Six M12 screws hold a robot's lower arm to its shoulder reducer by friction. Each is tightened to 55 kN, and the heads, 18 mm across, would sink into the arm's cast-aluminium wall. Please design what goes between heads and wall.

From the joint's axis: the screws lie on an 80 mm circle, the first at 0°. A 10 mm dowel on the same circle, at 30°, sits loose-ended in a slot in the wall and must not work its way out. A bearing 28 mm across sits flush in the middle of the wall and must stay free. The wall is flat there out to 106 mm diameter, and has one M6 tapped hole, 13.5 mm deep, 36 mm from the axis at 270°. The casting should see no more than about 80 MPa on average. The piece goes in before the arm is lowered into place, and has to stay put until the screws arrive. We build 60 arms a year.

Six loose washers would be fiddly and would leave the dowel open, so this is one ring. Under a head the pressure is 55,000 N on 111 mm², about 495 MPa. Mild steel would yield, so the ring is laser cut from 450 HB wear plate and ground on both sides, which keeps the preload even.

It is 105 mm outside and 54 mm inside, so it reaches 3.5 mm beyond the heads outward and 4 mm inward. After the holes, about 5,500 mm² bears on the casting: 330,000 / 5,500 = 60 MPa on average. It is 5.5 mm thick.

The six holes are 13.5 mm. There is none at 30°, so the ring covers the dowel and keeps it in. One extra 6.6 mm hole, 36 mm from the axis and midway between two screws, takes a small M6 screw that holds the ring during assembly.

CAD program (OpenSCAD, mm):

```openscad
/* J2 washer ring. It covers the dowel, and one small screw keeps it in place until the output screws are in. */

$fn = 192;
eps = 0.01;

CLEARANCE_M6 = 6.6;
CLEARANCE_M12 = 13.5;

// J2 reducer output screws, M12
output_pcd = 80;
output_count = 6;

// J2 ring
outside = 105;
inside = 54;
t = 5.5;

// Ring screw, M6
ring_screw_y = -36;


// A hole of diameter d, down from the top face at z = depth.
module bore(d, depth) {
    translate([0, 0, -eps])
        cylinder(d = d, h = depth + 2 * eps);
}

module ring() {
    difference() {
        cylinder(d = outside, h = t);

        for (k = [0 : output_count - 1])
            rotate([0, 0, k * 360 / output_count])
                translate([output_pcd / 2, 0, 0])
                    bore(CLEARANCE_M12, t);

        bore(inside, t);

        translate([0, ring_screw_y, 0])
            bore(CLEARANCE_M6, t);
    }
}

ring();
```
